A two-stage planetary gearhead in a finger actuator needs its common internal gear, which is also the gearhead's outer case. Distances are from the face that meets the motor.

- Motor plate (304 stainless): pilot 8.78 mm across, from 0 to 0.7, then a loose washer of 8.5 × 0.3 mm.
- Flange at the far end (304 stainless, 10 mm outside): its face is at 7.3, with a pilot 8.78 mm across from 6.8.
- Three planets a stage, on a 2.45 mm radius, from 1.1 to 2.8 and from 4.0 to 5.7. They have 14 teeth of module 0.2, profile shift 0.4, tip diameter 3.3 mm.
- Two carriers of 6.6 mm turn inside.
- Each stage is to give 5.33:1 with a 9-tooth sun.

The case holds back about 155 mN m at peak and keeps grease in and dust out. It may not stand out past 11 mm diameter. Yearly need: 3,000.

A ratio of 5.33 with a 9-tooth sun asks for 39 teeth. Cutting them straight into the case saves a separate ring and leaves 0.85 mm of wall between the 8.3 mm roots and a 10 mm outside, flush with the flange.

Stainless 304 welds to both neighbours and needs no coating. Unhardened teeth will do: the second stage puts about 130 mN m on the ring, or 130 / (3 × 3.9 mm) = 11 N on each planet's mesh.

The piece is turned as a sleeve, then broached. The seats at its ends are 8.8 mm across, wider than the tooth roots, so the broach enters and leaves freely. Each seat is 1.05 mm deep, which takes the motor's pilot and the washer with 0.05 mm to spare. Both ends are alike, so the ring can't be fitted the wrong way round. The teeth are chamfered 0.3 mm at each end to help the planets find their gaps.

CAD program (CadQuery, mm):

```python
"""Ring gear. Both ends are alike, so it goes in either way round."""

from math import acos, cos, degrees, pi, radians, sin, sqrt, tan
import cadquery as cq

END_PLAY = 0.05
EDGE = 0.1
LEAD_IN = 0.3
PRESSURE_ANGLE = 20
GEARHEAD_D = 10
PILOT_D = 8.8
CARRIER_ROOM_D = 7.2
RING_L = 7.3
MOTOR_PILOT_L = 0.7
MODULE, BACKLASH = 0.2, 0.02  # suns and planets this fine are moulded in steel; the backlash comes off each gear
RING_TEETH, RING_SHIFT, RING_TIP_D, RING_ROOT_D = 39, 0.17, 7.5, 8.3
WASHER_T = 0.3
WASHER_SEAT_L = MOTOR_PILOT_L + WASHER_T + END_PLAY


def polar(r, angle):
    return r * cos(radians(angle)), r * sin(radians(angle))


def flank(module, teeth, shift, root_d, tip_d, backlash):
    """An involute flank from root to tip, as (radius, degrees from the tooth's middle)."""
    slope, pitch_r = tan(radians(PRESSURE_ANGLE)), module * teeth / 2
    base_r = pitch_r / sqrt(1 + slope ** 2)
    involute = lambda r: tan(acos(base_r / r)) - acos(base_r / r)
    half = (pi / 2 + 2 * shift * slope) / teeth - backlash / 2 / pitch_r + involute(pitch_r)
    radii = [(root_d + (tip_d - root_d) * (k / 4) ** 1.5) / 2 for k in range(5)]
    return [(r, degrees(half - involute(r))) for r in radii]


def toothed(teeth, side, turn=0):
    """A gear's outline, with a tooth at the angle turn."""
    (root_r, root_a), (tip_r, _) = side[0], side[-1]
    gear = cq.Workplane("XY").moveTo(*polar(root_r, turn - root_a))
    for k in range(teeth):
        middle = turn + 360 * k / teeth
        up, down = ([polar(r, middle + way * a) for r, a in side] for way in (-1, 1))
        gear = (
            gear.spline(up[1:], includeCurrent=True)
            .threePointArc(polar(tip_r, middle), down[-1])
            .spline(down[-2::-1], includeCurrent=True)
            .threePointArc(polar(root_r, middle + 180 / teeth), polar(root_r, middle + 360 / teeth - root_a))
        )
    return gear.close()


RING_FLANK = flank(MODULE, RING_TEETH, RING_SHIFT, RING_TIP_D, RING_ROOT_D, -BACKLASH)

# Half section of one end, from the bore out to the rim
lead_in = LEAD_IN + (RING_TIP_D - CARRIER_ROOM_D) / 2
end = [
    (CARRIER_ROOM_D / 2, WASHER_SEAT_L + lead_in),
    (CARRIER_ROOM_D / 2 + lead_in, WASHER_SEAT_L),
    (PILOT_D / 2, WASHER_SEAT_L),
    (PILOT_D / 2, EDGE),
    (PILOT_D / 2 + EDGE, 0),
    (GEARHEAD_D / 2 - EDGE, 0),
    (GEARHEAD_D / 2, EDGE),
]

ring = (
    cq.Workplane("XZ")
    .polyline(end + [(r, RING_L - z) for r, z in reversed(end)])
    .close()
    .revolve(360, (0, 0), (0, 1))
    .cut(toothed(RING_TEETH, RING_FLANK, turn=180 / RING_TEETH).extrude(RING_L))
)

result = ring
```
